A child's lower leg is strapped to a telescopic link, and this is the half that moves. It slides in a steel tube, 26 × 21 mm inside with 2 mm corner radii, the longer side fore and aft. It carries the foot tray.

Distances are below the knee axis, at the longest setting, with the tray's underside at 328 mm.

- The tube ends at 165. When the link is shortest, 75 mm less, a plug in the tube's top ends at 34.
- A 6 mm sprung pin enters from behind at 140. It must find a hole every 15 mm through those 75 mm.
- The tray's side wall bolts on from the outer side with three M6 screws, at 254, 276 and 298. Its inside corner needs the last 12 mm above that underside.

A child may put 500 N on the middle of the tray, 58 mm to one side of the link and 57 mm ahead of it. The leg swings up to ten times a minute. 600 a year.

The slider swings with the foot, so I keep it light: solid 6061-T6 bar of 25 × 20 mm, with 1 mm of play in all each way. Round-edged bar has 3 mm corners, which clear the tube's 2 mm ones without any milling.

It runs from 110 to 315 mm below the knee. At the longest setting 55 mm stays in the tube. At the shortest its top comes to 35, 1 mm under the plug. The lower end stops 13 mm above the tray's underside, clear of its corner.

Six 6.5 mm holes, from 140 to 215, give the six settings. They pass through the middle of the bar, where sideways bending is least: 500 × 58 / 1,610 = 18 MPa. Fore-and-aft bending is greatest at the faces they open into, and adds 500 × 57 / 1,410 = 20 MPa. The sum, 38 MPa, is under a sixth of the bar's yield of 240 MPa. Such a low stress suits the tray's M6 threads too, which are tapped straight into the bar with 20 mm of depth. A saw cut, drilling and tapping finish it, and tumbling smooths the edges that slide.

CAD program (build123d, mm):

```python
"""Shank slider."""

from functools import cache
from build123d import *

INDEX_HOLE = 6.5
SHANK_L, SIZE_STEP, SIZE_STEPS = 328, 15, 5  # at its longest
SIZE_KNOB = 140
SLIDER_D, SLIDER_W, SLIDER_R, SLIDER_TOP = 25, 20, 3, 110  # round-edged bar, for the tube's R2 inside corners
TRAY_T = 5
TRAY_BEND = 7
TRAY_SCREWS = (30, 52, 74)
SHANK_HOLES = [SIZE_KNOB + SIZE_STEP * i for i in range(SIZE_STEPS + 1)]
SHIN_END = SHANK_L - TRAY_T - TRAY_BEND - 1


@cache
def make_shank_slider():
    """Origin on its axis, at the level of the knee."""
    with BuildPart() as slider:
        with BuildSketch(Plane.XZ.offset(SLIDER_TOP)):
            RectangleRounded(SLIDER_D, SLIDER_W, SLIDER_R)
        extrude(amount=SHIN_END - SLIDER_TOP)
        with Locations(Plane.YZ), Locations([(-below, 0) for below in SHANK_HOLES]):
            Hole(INDEX_HOLE / 2)
        with Locations([(0, up - SHANK_L) for up in TRAY_SCREWS]):
            Hole(6 / 2)
    return slider.part


result = make_shank_slider()
```
